The rear half of a robot's column skin hides mast and wiring and must come off by itself for service. The front half is 242 mm wide, and the two meet at the column's middle; the whole column is 152 mm deep with 60 mm corners. Below and above, the skin fits round spigots of 239 x 149 mm with 58.5 mm corners. Measured from the top of the column's foot, the spigots have pilot holes for 2.9 mm screws, 40 mm to either side of the middle, at 7 and 666.5 mm. A ring closes the column 674 mm above the foot. Visitors may lean on it or bump it with bags. 25 a year.

The section is constant from foot to ring, so sheet metal needs no tool of its own: a flat blank is laser-cut, rolled at both sides to a 60 mm outer radius, and painted. At 673.5 mm long it would also be a large print.

I choose 1.2 mm mild steel. It takes the rolling well, weighs about 2 kg, and leaves 0.3 mm to the spigots. The skin ends 0.5 mm below the ring. At its long edges it stops 0.1 mm short of the column's middle, half of the seam to the front shell.

Four 3.4 mm holes for the screws are its only openings. With those screws out, the shell comes away to the rear, and nothing else has to be loosened.

The model, in CadQuery:

```python
"""Column rear. z counts from the floor: the top of the column's foot is at 285.
Drawn toward -y, the robot's front; it is turned by 180 degrees about z to stand at the rear."""

import cadquery as cq

SEAM = 0.2  # between two half shells
COLUMN_W, COLUMN_D, COLUMN_R, COLUMN_T = 242, 152, 60, 1.2
FOOT_TOP = 285
RING_Z = 974
RING_T = 38
CLEAR = {2: 2.4, 2.5: 2.9, 3: 3.4, 4: 4.5, 5: 5.5, 6: 6.6, 8: 9}
SPIGOT, COLUMN_SCREW_X = 14, 40
FAR = 400


def pair(x, y=0):
    return [(-x, y), (x, y)]


COLUMN_REAR_Z = FOOT_TOP, RING_Z - RING_T / 2 + 3.5
COLUMN_SCREWS = [pair(COLUMN_SCREW_X, z) for z in (COLUMN_REAR_Z[0] + SPIGOT / 2, COLUMN_REAR_Z[1] - SPIGOT / 2)]


def column(span, grow=0):
    return (
        cq.Workplane("XY", origin=(0, 0, span[0]))
        .rect(COLUMN_W + 2 * grow, COLUMN_D + 2 * grow)
        .extrude(span[1] - span[0])
        .edges("|Z")
        .fillet(COLUMN_R + grow)
    )


def column_shell(span):
    other_half = cq.Workplane("XY", origin=(0, -SEAM / 2, span[0])).box(
        2 * FAR, FAR, span[1] - span[0], centered=(True, False, False)
    )
    return column(span).cut(column(span, -COLUMN_T)).cut(other_half)


screw_holes = (
    cq.Workplane("XZ")
    .pushPoints(COLUMN_SCREWS[0] + COLUMN_SCREWS[1])
    .circle(CLEAR[3] / 2)
    .extrude(FAR, both=True)
)

result = column_shell(COLUMN_REAR_Z).cut(screw_holes)
```
